One of two identical upright sides, 20 mm apart inside, that hold a tilting camera in a quadcopter's nose. 4,000 a year.
- Datum: y toward the tail from the body centre; height from the floor plate's top face.
- The floor is 2.5 mm thick and the roof 2 mm, held 30 mm apart by posts. Both have slots 6.6 x 2.1 mm at y = -44.2 and -66.5.
- Tilt axis: y = -74, height 16.5. An M2 screw enters the camera there.
- The camera is up to 20 mm high and slides in from the front. Its lens is 14 mm ahead of the axis and sees 110 x 80°.
- A 3.2 mm peg, 8 mm behind the axis, swings down with the camera. This part must stop it at 0 and 40°.
- Two round 5 mm ties with M3 threads join the sides, at places free to choose.
- It must insulate and cost little.

A flat 2 mm phenolic plate fits the slots, insulates and can be routed complete; the same piece serves both sides. Tabs 6.5 mm long end flush with floor and roof. The shoulders are 30.1 mm apart, 0.1 mm more than the posts, so the roof clamps the plate. Reliefs 1.6 mm across at the tab roots let a 1.5 mm cutter leave the shoulders clear.

The front edge slopes back from y = -93 at the chin to -80 at the roof and is level with the lens at axis height. The chin's inner corner is then 5 mm ahead and 10 mm aside, 63° off the lens axis and out of view.

The front tie goes at y = -87.5, height 3.8. Its top is at 6.3 mm, just under a 20 mm camera's base at 6.5. The other sits behind the camera at y = -44.2, height 24.

A 3.6 mm arc slot guides the peg, and its ends give exactly 40° of travel. The tilt hole is 2.2 mm. A 12 mm square window lightens the rear.

CAD program (build123d, mm):

```python
"""Camera plate. Lies flat: its x is the frame's y, its y the height over the bottom plate."""

from math import degrees
from build123d import *

BOTTOM_T = 2.5
PLATE_T = 2
LONG = 30
M3_CLEAR = 3.2
CORNER_R = 3
TIP_R = 1
CAGE_PINCH = 0.1  # the shoulders are so much taller than the standoffs: the top plate clamps the cage
TAB_YS = (-44.2, -66.5)
TAB_L = 6.5
TAB_R = 0.4
RELIEF = 1.6  # corner reliefs wide enough for a 1.5 cutter
NOSE_BAR, NOSE_BOSS = (-87.5, 3.8), 5.5  # this cross standoff lies under the camera's way in and its view
BACK_BAR = (-44.2, 24)  # the other lies behind the camera
CAGE_BACK, CAGE_BROW, CAGE_JAW = -38, -80, 8
CAGE_WINDOW_AT, CAGE_WINDOW = (-49, 11.5), (12, 12)
PIVOT_Y, PIVOT_Z, TILT = -74, 16.5, 40  # a lens 14 ahead of these holes is flush with the plates' front edge
M2_CLEAR = 2.2
PEG_R = 8
PEG_D = 3.2
PEG_PLAY = 0.4
BARS = [NOSE_BAR, BACK_BAR]
PIVOT = (PIVOT_Y, PIVOT_Z)


def outline(corners):
    """A face through corners (x, y, radius)."""
    if sum(a[0] * b[1] - a[1] * b[0] for a, b in zip(corners, corners[1:] + corners[:1])) < 0:
        corners = corners[::-1]
    with BuildSketch() as face:
        Polygon(*[(x, y) for x, y, r in corners], align=None)
        for x, y, r in corners:
            if r:
                fillet(face.vertices().sort_by_distance((x, y, 0))[0], r)
    return face.sketch


chin, low, high = NOSE_BAR[0] - NOSE_BOSS, -CAGE_PINCH / 2, LONG + CAGE_PINCH / 2
front = [(chin, low, NOSE_BOSS), (chin, CAGE_JAW, CORNER_R), (CAGE_BROW, high, CORNER_R)]  # falls back out of the lens's view
end_play = degrees(PEG_PLAY / 2 / PEG_R)
with BuildPart() as plate:
    with BuildSketch():
        add(outline([(CAGE_BACK, low, TIP_R), *front, (CAGE_BACK, high, TIP_R)]))
        with Locations([(y, (LONG + PLATE_T - BOTTOM_T) / 2) for y in TAB_YS]):  # tabs, flush with both plates
            RectangleRounded(TAB_L, LONG + PLATE_T + BOTTOM_T, TAB_R)
        with Locations([(y, LONG / 2) for y in TAB_YS]):
            with GridLocations(TAB_L + RELIEF, high - low, 2, 2):
                Circle(RELIEF / 2, mode=Mode.SUBTRACT)
        with Locations(CAGE_WINDOW_AT):
            RectangleRounded(*CAGE_WINDOW, CORNER_R, mode=Mode.SUBTRACT)
        with BuildLine(mode=Mode.PRIVATE) as swing:
            CenterArc(PIVOT, PEG_R, end_play - TILT, TILT - 2 * end_play)
        SlotArc(swing.edge(), PEG_D + PEG_PLAY, mode=Mode.SUBTRACT)
    extrude(amount=PLATE_T)
    with Locations(BARS):
        Hole(M3_CLEAR / 2)
    with Locations(PIVOT):
        Hole(M2_CLEAR / 2)

result = plate.part
```
